- Holds the turning jaw of a fifth wheel head and takes the trailer's pull, 25 kN rearward.
- Datum: kingpin axis and pitch axis; x to the passenger's side, y forward, z up.
- Jaw: a 100 mm ring turns inside this part. Wider layers above and below it leave the space from z −3.0 to 6.2.
- The kingpin's 50.8 mm neck enters from the rear.
- Head: side walls' inner faces at x ±197, top plate's underside at z 45, rear cross wall's face at y −129.
- Pivot pins, 25.4 mm, lie on the pitch axis from x ±165 outward.
- A rib stands on it at y 47 to 62.
- Latch fixings: 3/8-16 stud at (82, −44.5); 6 mm pins at (104, −44.5), (139, −6) and (188, 32); 5/16-18 screws at (±130, 31).
- Oiled, but open to rain and salt.
- 1,500 a year.

The ring must turn freely yet pass 25 kN. A bore of 100.8 mm gives it 0.4 mm all round. I choose 8 mm S355 plate: it leaves 1.2 mm of height play between the jaw's layers, and the ring bears on the 45 mm of width beside the throat with 25,000 / (45 × 8) = 69 MPa.

The throat is 52 mm wide, just enough for the neck, so the plate still wraps about 290° of the ring. Behind that it widens to 96 mm.

The two rear arms would be limp as flat plate. Their ends are therefore folded up 90°, with a 10 mm inside radius, until they meet the top plate. Each becomes a cross rib 47 mm high with its outer face against the cross wall.

Open slots in the sides, 25.8 mm wide, take the pivot pins, which are welded in. The holes for catch, stop and bracket are all in this one plate, so these parts keep their places relative to the jaw. It is laser cut, folded, drilled and tapped; after welding it is powder coated with the working faces masked.

The model, in CadQuery:

```python
"""Horseshoe. Carries the jaw and backs the toothed rack that slides under it and turns the jaw.
Its turned-up rear edges are cross ribs.
Origin: on the kingpin's axis, at the plate's underside, which lies 2 mm below the pitch axis."""

from math import asin, cos, degrees, radians, sin
import cadquery as cq

SIDES = (-1, 1)
T = 6  # plate, where no other thickness is named
BEND_R = {4: 5, 5: 6, 6: 8, 8: 10}  # inside radius for each thickness of cold-forming plate, S355MC
UNC_5_16 = (7.94, 1.411)
UNC_3_8 = (9.53, 1.588)
FIT = 0.4  # play of cut pieces that slot together
PIVOT_D = 25.4
PIVOT_IN = 165
HEAD_X = 203
HEAD_Y = 129
HEAD_TOP = 51
SHOE_T, SHOE_Z, SHOE_FRONT, SHOE_BORE, SHOE_THROAT = 8, -2, 78, 100.8, 52
SHOE_X = HEAD_X - T - FIT / 2
RIB_GAP = 48
BUFFER_PIN = (188, 32)
BRACKET_X = 130
BRACKET_SCREW_Y = 31
STUD_AT = (82, -44.5)
CATCH_STOP_R = 22
TAIL_W = 16
TAIL_ANGLE = -30
HOOK_D = 6

CATCH_ANCHOR = (139, -6)
STOP_ANGLE = TAIL_ANGLE + degrees(asin((TAIL_W + HOOK_D) / 2 / CATCH_STOP_R))
CATCH_STOP = (  # between the catch's tail and its back
    STUD_AT[0] + CATCH_STOP_R * cos(radians(STOP_ANGLE)),
    STUD_AT[1] + CATCH_STOP_R * sin(radians(STOP_ANGLE)),
)

bend_r = BEND_R[SHOE_T]
bend = SHOE_T + bend_r
rear, rib = bend - HEAD_Y, HEAD_TOP - T - SHOE_Z - bend

# plate with its bore and throat
throat = [(SHOE_THROAT / 2, 0), (SHOE_THROAT / 2, -62), (RIB_GAP, rear)]
shoe = (
    cq.Workplane("XY")
    .moveTo(0, (SHOE_FRONT + rear) / 2)
    .rect(2 * SHOE_X, SHOE_FRONT - rear)
    .moveTo(0, 0)
    .circle(SHOE_BORE / 2)
    .extrude(SHOE_T)
    .polyline(throat + [(-x, y) for x, y in reversed(throat)])
    .close()
    .cutThruAll()
)
# corners where the throat meets the bore
shoe = (
    shoe.edges("|Z")
    .edges(cq.selectors.BoxSelector(
        (-SHOE_THROAT / 2 - 1, -SHOE_BORE / 2, -1),
        (SHOE_THROAT / 2 + 1, -1, SHOE_T + 1),
    ))
    .fillet(4)
)

# pivot notches and holes
shoe = (
    shoe.pushPoints([(s * SHOE_X, 0) for s in SIDES])
    .rect(2 * (SHOE_X - PIVOT_IN), PIVOT_D + FIT)
    .cutThruAll()
    .pushPoints([STUD_AT])
    .circle(UNC_3_8[0] / 2)
    .cutThruAll()
    .pushPoints([CATCH_STOP, CATCH_ANCHOR, BUFFER_PIN])
    .circle(HOOK_D / 2)
    .cutThruAll()
    .pushPoints([(s * BRACKET_X, BRACKET_SCREW_Y) for s in SIDES])
    .circle(UNC_5_16[0] / 2)
    .cutThruAll()
)

# turned-up rear edge, with its bend
c45 = cos(radians(45))
flange = (
    cq.Workplane("YZ", origin=(RIB_GAP, 0, 0))
    .moveTo(rear, 0)
    .threePointArc((rear - bend * c45, bend - bend * c45), (rear - bend, bend))
    .lineTo(rear - bend, bend + rib)
    .lineTo(rear - bend_r, bend + rib)
    .lineTo(rear - bend_r, bend)
    .threePointArc((rear - bend_r * c45, bend - bend_r * c45), (rear, SHOE_T))
    .close()
    .extrude(SHOE_X - RIB_GAP)
    .faces(">X")
    .edges(">Z")
    .chamfer(9)
)

result = shoe.union(flange).union(flange.mirror("YZ"))
```
